Background: a surge protector's varistor must pass its current, and later its warning heat, to a solder joint that melts when the varistor wears out. This part makes that path.

Requirements:
- Solders flat to the silvered face of a 34 x 34 mm varistor, inside a resin-filled tub.
- The tub's wall, 1.2 mm thick, lies directly on this part. One lead passes through a slit in it, 7.3 mm long and narrowing from 1.5 to 0.65 mm. The slit is centred 7.9 mm forward of and 8 mm above the varistor's centre, its length running forward.
- Beyond the wall, the lead offers a solder face of 7 x 3.5 mm, from 3.4 to 6.9 mm off the wall. It faces down.
- A spring pulls that joint downwards with 6.9 N for years, at up to 70 °C.
- Surge 40 kA, about 22,000 A²s.
- One per product, 200,000 a year.

The current should spread over the varistor rather than enter at a point, so the electrode is a 30 mm square plate, 2 mm inside the varistor's edge all round. Copper 0.5 mm thick carries heat well and passes the slit's 0.65 mm throat.

The lead is a tab 7 mm wide, cut almost wholly out of the plate and bent up square. Heat thus reaches the solder from well inside the plate without another joint. Reliefs 1 mm wide run beside the tab and start 1.5 mm below its middle plane, so the bend doesn't tear the plate.

In a surge the tab's 3.5 mm² warms by 0.0051 x 22,000 / 3.5², about 9 K. The spring is harder on it: 6.9 N at 5.1 mm off the wall bends a 7 x 0.5 mm section to about 120 MPa. The strip must therefore be work-hardened, not annealed.

A progressive die makes it, and tin plating readies both solder faces.

The model, in CadQuery:

```python
"""Inner electrode.

The varistor's centre is at y = MOV_Y, z = 0; forward is -y and up is +z.
The tub's wall runs from x = TUB_X, on the plate, to x = DECK_X.
"""

import cadquery as cq

RIB = 1.2
BLADE_T = 1
DECK_X = -BLADE_T / 2
TUB_X = DECK_X - RIB
MOV_Y = -31.6
FOIL_W, FOIL_T, LEAD_W, LEAD_X = 30, 0.5, 7, 6.4
HOT_TAB = (-39.5, 8)
INNER_X = TUB_X - FOIL_T / 2
RELIEF_W, RELIEF_Z = 1, HOT_TAB[1] - 1.5


def ribbon(plane, thickness, radius):
    """The edge view of a strip that is bent along its middle line."""
    x0, x1 = INNER_X - thickness / 2, INNER_X + thickness / 2
    z0, z1 = HOT_TAB[1] - thickness / 2, HOT_TAB[1] + thickness / 2
    bend_x, bend_z = x1 + radius, z0 - radius
    return (
        plane.moveTo(x0, -FOIL_W / 2)
        .lineTo(x0, bend_z)
        .tangentArcPoint((bend_x, z1), relative=False)
        .lineTo(LEAD_X, z1)
        .lineTo(LEAD_X, z0)
        .lineTo(bend_x, z0)
        .tangentArcPoint((x1, bend_z), relative=False)
        .lineTo(x1, -FOIL_W / 2)
        .close()
    )


foil = cq.Workplane("XY", origin=(INNER_X, MOV_Y, 0)).box(FOIL_T, FOIL_W, FOIL_W)

relief = cq.Workplane("XY", origin=(INNER_X, HOT_TAB[0], RELIEF_Z)).box(
    2 * FOIL_T, LEAD_W + 2 * RELIEF_W, FOIL_W, centered=(True, True, False)
)

lead = ribbon(cq.Workplane("XZ", origin=(0, HOT_TAB[0], 0)), FOIL_T, FOIL_T).extrude(
    LEAD_W / 2, both=True
)

result = foil.cut(relief).union(lead)
```
